An electric tape feeder pulls off cover film with two meshing gears; this housing hides their motor and worm, leaves the gears open for threading, and frees used film from the drive gear so that it drops out below. Measured from the drive gear's axis (x toward the pick end, y up, z from the feeder's back plane), it clears that gear's 30.4 mm teeth and 26.2 mm hub, a worm wheel at y 27.5 with its front at z 7.2 and an 8 mm hub, film roller and gears from z 8.6, a motor clamp up to z 11.7, and a carrier swinging 8° about (-37, -19). It rests on a bracket at z 4.5 and a frame face at z 10.5 beyond x 16, clears the emptied tape's 3 mm channel in that face, which reaches up to z 12.5 and whose middle line rises toward the pick end at 57° from (14, -39), tucks under a cover at z 13.5 behind x -52.5, and holds a 4 mm spring's upper end at (-26, -13.5), z 10.9, against 21 N, near static-sensitive components at 15 to 35 °C, 4,000 a year.

The housing has to hide one half of the drive and present the other, so I make it a panel with a sunk bay. Panel, bay, spring seat and film stripper come out of one mould, which 4,000 a year can carry. Antistatic PC-ABS suits the components nearby.

The panel is 1.5 mm thick with its back at z 12.0, 0.3 mm over the motor clamp. Its rear edge reaches 2 mm under the cover. Only 1.4 mm lies between worm wheel and film roller, so the bay's floor is 1 mm thick with 0.2 mm free on each side. The bay is open at the bottom for the film.

The stripper follows the drive gear on a 31.2 mm bore, 0.4 to 0.5 mm off its teeth. A U-shaped cradle takes the spring. Its back wall alone, 6.4 x 1.5 mm, would see 21 x 2.5 / 2.4 = 22 MPa.

A tab with three M2.5 screws holds the housing to the frame; a skirt stands on the bracket. The tab ends at y -18, because the emptied tape's channel runs past its lower corner toward the pick end. That corner stays 2.2 mm from the channel's middle, 0.7 mm clear of its side. With the edge 3 mm lower it would come within 0.6 mm of the middle and block 0.9 of the 3 mm, and tape deeper than 2.1 mm would catch. The lowest screw, at y -15, keeps 1.65 mm of plastic below its 2.7 mm hole.

The part in FreeCAD (millimetres):

```python
"""Film housing, drawn in its place in the feeder: x and y run from the axis of the feeder's tape sprocket, which puts the drive gear's axis at DRIVE.
Levels w are z, from the feeder's back plane."""

import FreeCAD as App
import Part
from FreeCAD import Vector
from math import acos, asin, atan2, cos, degrees, radians, sin, tan


def polar(r, angle, about=(0, 0)):
    return about[0] + r * cos(radians(angle)), about[1] + r * sin(radians(angle))


def heading(a, b):
    return degrees(atan2(b[1] - a[1], b[0] - a[0]))


def box(x0, v0, x1, v1, r=0):
    return [(x0, v0, r), (x1, v0, r), (x1, v1, r), (x0, v1, r)]


def beside(line, gap):
    """The closed line that runs gap to the left of this one."""
    out = []
    for k, p in enumerate(line):
        come, go = heading(line[k - 1], p), heading(p, line[(k + 1) % len(line)])
        turn = (go - come + 180) % 360 - 180
        r = p[2] - (gap if turn > 0 else -gap) if len(p) > 2 and p[2] else 0
        out.append((*polar(gap / cos(radians(turn / 2)), come + turn / 2 + 90, p), r))
    return out


def anticlockwise(outline):
    area = sum(a[0] * b[1] - b[0] * a[1] for a, b in zip(outline, [*outline[1:], outline[0]]))
    return list(outline) if area > 0 else list(outline)[::-1]


def inset(outline, gap):
    return beside(anticlockwise(outline), gap)


WIDTH = 15
BACK = 2  # back wall; the tape runs in front of it
TAPE = 8
LANE = TAPE + 0.5  # tape track 8.5
FACE = BACK + LANE
MOULD_DRAFT = 1
ROOT_R = 0.5
SMALL_ROOT_R = 0.4
CLEAR = {1.6: 1.8, 2: 2.2, 2.5: 2.7, 3: 3.2, 4: 4.3}
TRACK_ANGLE, TRACK_FROM = 14, (-170, -19.3)


def track(x, above=0):
    """The point of the sloping tape track at x."""
    return x, TRACK_FROM[1] + (x - TRACK_FROM[0]) * tan(radians(TRACK_ANGLE)) + above


REAR = -166
STEP = -86
TOP = 35
FILM_BOTTOM = -125.5
KEEL = -132.5
COVER_GAP = 0.2
MODULE = 0.5
HOUSING_REAR = -344
HOUSING_SPLIT = -234.5
HOUSING_FRONT = -169.5
WALL, EDGE_R = 1.5, 0.7
DUCT = 15  # the strip of the cover that carries the leads over the film drive
FILM_WAY_X = -174
DECK = 4.5
NIP_MODULE = 0.8
DRIVE_TEETH = 36
WORM_WHEEL = 60
DRIVE_WHEEL = 50
DRIVE = (-182, -97)
ROLLER = polar(MODULE * (WORM_WHEEL + DRIVE_WHEEL) / 2, 90, DRIVE)
FLOOR_W = (7.4, 8.4)
PANEL_W = WIDTH - WALL
GEAR_BOSS_D = 8
FILM_HOUSING = [(HOUSING_SPLIT - 2, FILM_BOTTOM, 1), (HOUSING_FRONT, FILM_BOTTOM), (*track(HOUSING_FRONT, -DUCT - 0.2), 1), (*track(HOUSING_SPLIT - 2, -DUCT - 0.2), 12)]
GEAR_BAY = [(-233, -135), (-233, -88, 2), (-213, -66.5, 45), (REAR - 1, -66), (REAR - 1, -135)]
FILM_WAY = [(FILM_WAY_X, -68), (FILM_WAY_X, -30), (REAR + 1, -30), (REAR + 1, -65.5), (REAR - 1, -65.5), (REAR - 1, -68)]  # the film comes down here to the roller
FILM_FLOOR_TOP, TUB_TOP = -43, track(HOUSING_FRONT, -DUCT - WALL)[1]
TUB_EDGE = [(HOUSING_SPLIT - WALL, FILM_BOTTOM), (REAR - COVER_GAP, FILM_BOTTOM), (REAR - COVER_GAP, FILM_FLOOR_TOP), (HOUSING_FRONT, FILM_FLOOR_TOP), (HOUSING_FRONT, TUB_TOP),
            (HOUSING_SPLIT - WALL, TUB_TOP)]
FILM_SKIRT = box(HOUSING_SPLIT, FILM_BOTTOM, -181, -90)  # its rear and bottom sides stand on the bracket
ROLLER_BAY_D = 19.5
STRIPPER = [(-203, FILM_BOTTOM), (-196, -108.5), (-167.8, -108.5), (-167.8, FILM_BOTTOM)]  # lifts the film off the drive gear; it leaves 4 beside the carrier for the film to drop through
STRIPPER_CORE = [(-200.7, FILM_BOTTOM + WALL, EDGE_R), (-194.8, -109.7, EDGE_R), (-182, -116, 18), (-169.2, -109.7, EDGE_R), (-169.2, FILM_BOTTOM + WALL, EDGE_R)]
TAB, TAB_W, TAB_SCREWS = box(-168, -115, -156.5, -66, 1), 12.5, [(-162.3, -92 + 20 * k) for k in (-1, 0, 1)]  # its lower edge stays clear of the emptied tape's channel
TAB_RISER = [(-169, FLOOR_W[0]), (REAR - COVER_GAP - 0.1, FLOOR_W[0]), (REAR - COVER_GAP, TAB_W), (TAB[0][0], TAB_W), (TAB[0][0] - 0.1, FLOOR_W[1], ROOT_R),
             (-169, FLOOR_W[1])]  # x and w of the wall between floor and tab
TAB_NOTCH = box(DRIVE[0], DRIVE[1] - 6, REAR + 0.4, DRIVE[1] + 6, ROOT_R)  # that wall is open where the drive gear's teeth come near
CARRIER = (-219, -116)
CARRIER_WINDOW = [(-5, -6.3, 4), (-10.2, 8, 3), (-4, 29.5, 3), (19, 27, 6), (19, 13.5, 5), (7.7, 9.3, 1), (6.3, -6.3, 5)]
NIP_SPRING_X = -208
NIP_SPRING_V = (-117.5, -110.5)
NIP_CRADLE, NIP_CRADLE_W = [(-3.2, 1.5), (3.2, 1.5), (3.2, -2), (2.2, -2), (2.2, 0), (-2.2, 0), (-2.2, -2), (-3.2, -2)], 12.8  # round its fixed end


def profile(outline, w):
    """The wire of an outline at level w, with its corners rounded."""
    corners = []
    for k, p in enumerate(outline):
        come, go = heading(outline[k - 1], p), heading(p, outline[(k + 1) % len(outline)])
        turn = (go - come + 180) % 360 - 180
        r = p[2] if len(p) > 2 else 0
        length = r * tan(radians(abs(turn) / 2))
        inward = come + turn / 2 + (90 if turn > 0 else -90)
        points = polar(-length, come, p), polar(r / cos(radians(turn / 2)) - r, inward, p), polar(length, go, p)
        corners.append((r, [Vector(x, v, w) for x, v in points]))
    edges = []
    for k, (r, (start, middle, end)) in enumerate(corners):
        last = corners[k - 1][1][2]
        if last.distanceToPoint(start) > 1e-6:  # some arcs run straight into the next
            edges.append(Part.LineSegment(last, start).toShape())
        if r:
            edges.append(Part.Arc(start, middle, end).toShape())
    return Part.Wire(edges)


def moved(outline, x, v):
    return [(p[0] + x, p[1] + v, *p[2:]) for p in outline]


def flat_side(face):
    """A side of a loft, as a plane if it lies between straight edges."""
    if isinstance(face.Surface, (Part.Plane, Part.Cone)):
        return face
    points = [v.Point for v in face.OuterWire.OrderedVertexes]
    return Part.Face(Part.makePolygon([*points, points[0]]))


def prism(outline, w0, w1, draft=0):
    """An outline extruded from level w0 to w1, narrowing by draft on the way."""
    outline = anticlockwise(outline)
    if not draft:
        return Part.Face(profile(outline, w0)).extrude(Vector(0, 0, w1 - w0))
    gap = abs(w1 - w0) * tan(radians(draft))
    loft = Part.makeLoft([profile(outline, w0), profile(inset(outline, gap), w1)], True, True)
    return Part.Solid(Part.Shell([flat_side(face) for face in loft.Faces]))


def hole(place, d, w0, w1):
    return Part.makeCylinder(d / 2, w1 - w0, Vector(place[0], place[1], w0))


def level_edges(piece, w):
    """The edges that lie in level w."""
    return [e for e in piece.Edges if abs(e.BoundBox.ZMin - w) < 0.01 and abs(e.BoundBox.ZMax - w) < 0.01]


def cored(outline, w0, w1, draft, radius):
    """As prism, with a rounded far end: the room that a core leaves."""
    solid = prism(outline, w0, w1, draft)
    return solid.makeFillet(radius, level_edges(solid, w1))


def gear_bay(wider=0):
    """The plan of the open bay that the film gears lie in."""
    bay, way = beside(GEAR_BAY, wider), beside(FILM_WAY, wider)
    r = ROLLER_BAY_D / 2 + wider
    # the roller's arc runs from angle a to angle b, with a radius of 1 into the walls on both sides
    top = heading(bay[2], bay[3])
    over = (bay[2][1] - ROLLER[1]) * cos(radians(top)) - (bay[2][0] - ROLLER[0]) * sin(radians(top))
    a = 180 + top - degrees(asin((over + 1) / (r + 1)))
    b = degrees(acos((way[0][0] - 1 - ROLLER[0]) / (r + 1)))
    round_roller = [
        (*polar(1 / cos(radians((a - top - 90) / 2)), (a + top) / 2 - 135, polar(r + 1, a, ROLLER)), 1),
        (*polar(r / cos(radians((a - b) / 2)), (a + b) / 2, ROLLER), r),
        (*polar(1 / sin(radians(b / 2)), b / 2 + 270, polar(r + 1, b, ROLLER)), 1),
    ]
    return [*bay[:3], *round_roller, *way[1:5], bay[4]]


def gear_tub():
    """Floor and wall of that bay, blended into the panel's back."""
    under = PANEL_W - WALL
    tub = prism(box(HOUSING_REAR, 2 * KEEL, STEP, TOP), under, PANEL_W)
    tub = tub.fuse(prism(gear_bay(WALL), under, FLOOR_W[0], MOULD_DRAFT)).removeSplitter()
    roots = [e for e in level_edges(tub, under) if e.BoundBox.XMin > HOUSING_REAR + 1 and e.BoundBox.XMax < STEP - 1]
    tub = tub.makeFillet(EDGE_R, roots)
    tub = tub.common(prism(TUB_EDGE, under, FLOOR_W[0], MOULD_DRAFT)).removeSplitter()
    tub = tub.fuse(prism(FILM_SKIRT, under, DECK, MOULD_DRAFT)).removeSplitter()
    core = cored(box(HOUSING_SPLIT + WALL, FILM_BOTTOM + WALL, STEP, TOP, 1), BACK, FLOOR_W[0], MOULD_DRAFT, ROOT_R)
    return tub.cut(core).removeSplitter()


floor = FLOOR_W[1]
housing = prism(FILM_HOUSING, PANEL_W - WALL, PANEL_W)
housing = housing.fuse(gear_tub()).removeSplitter()
housing = housing.cut(cored(gear_bay(), PANEL_W, floor, MOULD_DRAFT, ROOT_R)).removeSplitter()

housing = housing.fuse(prism(STRIPPER, floor, PANEL_W, MOULD_DRAFT)).removeSplitter()
foot = Part.Vertex(Vector(*polar(9, heading(*STRIPPER[:2]), STRIPPER[0]), floor))
housing = housing.makeFillet(ROOT_R, [min(housing.Edges, key=lambda e: e.distToShape(foot)[0])])

cradle = prism(moved(NIP_CRADLE, NIP_SPRING_X, NIP_SPRING_V[1]), floor, NIP_CRADLE_W, MOULD_DRAFT / 2)
housing = housing.fuse(cradle).removeSplitter()
roots = [e for e in level_edges(housing, floor)
         if abs(e.CenterOfMass.x - NIP_SPRING_X) < 4 and abs(e.CenterOfMass.y - NIP_SPRING_V[1]) < 3]
housing = housing.makeFillet(SMALL_ROOT_R, roots)
housing = housing.makeFillet(SMALL_ROOT_R, level_edges(housing, PANEL_W))
housing = housing.cut(cored(STRIPPER_CORE, BACK, PANEL_W - WALL, MOULD_DRAFT, SMALL_ROOT_R)).removeSplitter()

riser = prism(TAB_RISER, -TAB[3][1] - WALL, -FILM_BOTTOM).rotated(Vector(0, 0, 0), Vector(1, 0, 0), 90)
housing = housing.fuse(riser).removeSplitter()
housing = housing.fuse(prism(TAB, FACE, TAB_W)).removeSplitter()
housing = housing.makeFillet(SMALL_ROOT_R, [e for e in level_edges(housing, FACE) if e.BoundBox.XMax < REAR])

drive_r = NIP_MODULE * (DRIVE_TEETH + 3) / 2
drive_h = PANEL_W - floor
cuts = [hole(place, CLEAR[2.5], FACE, TAB_W) for place in TAB_SCREWS]
cuts += [
    Part.makeCone(drive_r, drive_r + drive_h * tan(radians(MOULD_DRAFT)), drive_h, Vector(*DRIVE, floor)),
    prism(TAB_NOTCH, TAB_W, FLOOR_W[0]),
    hole(DRIVE, MODULE * (DRIVE_WHEEL + 4), *FLOOR_W),
    hole(ROLLER, GEAR_BOSS_D + 1, *FLOOR_W),
    prism(moved(CARRIER_WINDOW, *CARRIER), FLOOR_W[0] - ROOT_R, FLOOR_W[1] + ROOT_R),
]
for tool in cuts:
    housing = housing.cut(tool).removeSplitter()

result = housing
Part.show(result)
```
